- Job: anchor a robot's cable harness inside its base, where it leaves the connector box for a loop that winds and unwinds.
- Datum: the floor's top face, midway between two 6.6 mm holes that lie 28 mm apart across the harness.
- M6 screws come up through these holes and end 6 mm above the floor.
- The harness, about 30 mm thick, runs straight forward. A cable tie must hold it 103 mm ahead of the datum, with its centre 67 mm above the floor.
- Load: a pull of 200 N along the harness.
- The piece goes in through a window of 424 x 144 mm.
- Wires lie against it for the robot's life; the air is dusty and sometimes damp.
- 400 a year.

The harness has to be held well above and ahead of its screws, so I fold a Z from 6 mm mild steel sheet: foot, upright and tongue. It is laser-cut, which needs no tool at 400 a year.

The foot is 52 mm wide and tapped M6, because the screws come from below and no nuts then have to be held inside. Their 6 mm of reach fills the sheet's thickness.

The tongue's top is 52 mm above the floor, which puts a 30 mm bundle's centre at 67. It narrows to 24 mm for the tie, and the wider part behind stops the tie from slipping back. The loop pulls forward, though, and if the tongue stayed 24 mm wide to its end, 18 mm ahead of the tie, the 200 N could draw the tie off. So the last 14 mm widen to a head of 36 mm, and the tie sits in a waist. The head stands out 6 mm on each side, well over the thickness of a tie. It starts 4 mm ahead of the tie's middle, so that a tie 7.6 mm wide bears on it where the harness has to be held.

A 200 N pull acts 64 mm above the middle of the foot's sheet: at worst 12,800 / 240 = 53 MPa across the two threads, far below yield. The piece is tumbled so that no sharp edge meets the wires, then zinc-plated against damp.

The part in CadQuery (millimetres):

```python
"""Tie bridge. The origin is the middle of the foot's rear edge, on the floor and 15 behind the brief's datum; x runs forward, z up.
BRIDGE_AT is that edge's x in the robot."""

import cadquery as cq

BRIDGE_AT = -330
BRIDGE_HOLES = [(BRIDGE_AT + 15, y) for y in (-14, 14)]
SHEET = 6
SHEET_BEND = 8
OUTER_BEND = SHEET_BEND + SHEET

FOOT = 40
RISER = 24
WIDTH = 52
RISER_AT = FOOT + SHEET_BEND  # rear face of the riser
HEAD_AT = FOOT + OUTER_BEND + SHEET_BEND  # where the head leaves its bend
HEAD_END = HEAD_AT + 74
HEIGHT = OUTER_BEND + RISER + OUTER_BEND

# one side of the plan: x, y, corner radius
CORNERS = [
    (0, 26, 5),
    (HEAD_AT + 24, 26, 5),
    (HEAD_AT + 34, 12, 5),
    (HEAD_AT + 60, 12, 1),  # the tie sits in the waist, against the head
    (HEAD_AT + 60, 18, 2),
    (HEAD_AT + 74, 18, 5),
]

# the bent sheet, seen from the side
sheet = (
    cq.Workplane("XZ")
    .moveTo(0, 0)
    .lineTo(FOOT, 0)
    .tangentArcPoint((RISER_AT + SHEET, OUTER_BEND), relative=False)
    .lineTo(RISER_AT + SHEET, OUTER_BEND + RISER)
    .tangentArcPoint((HEAD_AT, HEIGHT - SHEET), relative=False)
    .lineTo(HEAD_END, HEIGHT - SHEET)
    .lineTo(HEAD_END, HEIGHT)
    .lineTo(HEAD_AT, HEIGHT)
    .tangentArcPoint((RISER_AT, OUTER_BEND + RISER), relative=False)
    .lineTo(RISER_AT, OUTER_BEND)
    .tangentArcPoint((FOOT, SHEET), relative=False)
    .lineTo(0, SHEET)
    .close()
    .extrude(WIDTH, both=True)
)

# its outline, seen from above
left = [(x, y) for x, y, _ in CORNERS]
right = [(x, -y) for x, y in reversed(left)]
plan = cq.Workplane("XY").polyline(left + right).close().extrude(HEIGHT + SHEET)
for x, y, radius in CORNERS:
    for v in (-y, y):
        corner = cq.selectors.NearestToPointSelector((x, v, (HEIGHT + SHEET) / 2))
        plan = plan.edges("|Z").edges(corner).fillet(radius)

taps = (
    cq.Workplane("XY")
    .pushPoints([(x - BRIDGE_AT, y) for x, y in BRIDGE_HOLES])
    .circle(6 / 2)
    .extrude(SHEET)
)

result = sheet.intersect(plan).cut(taps)
```
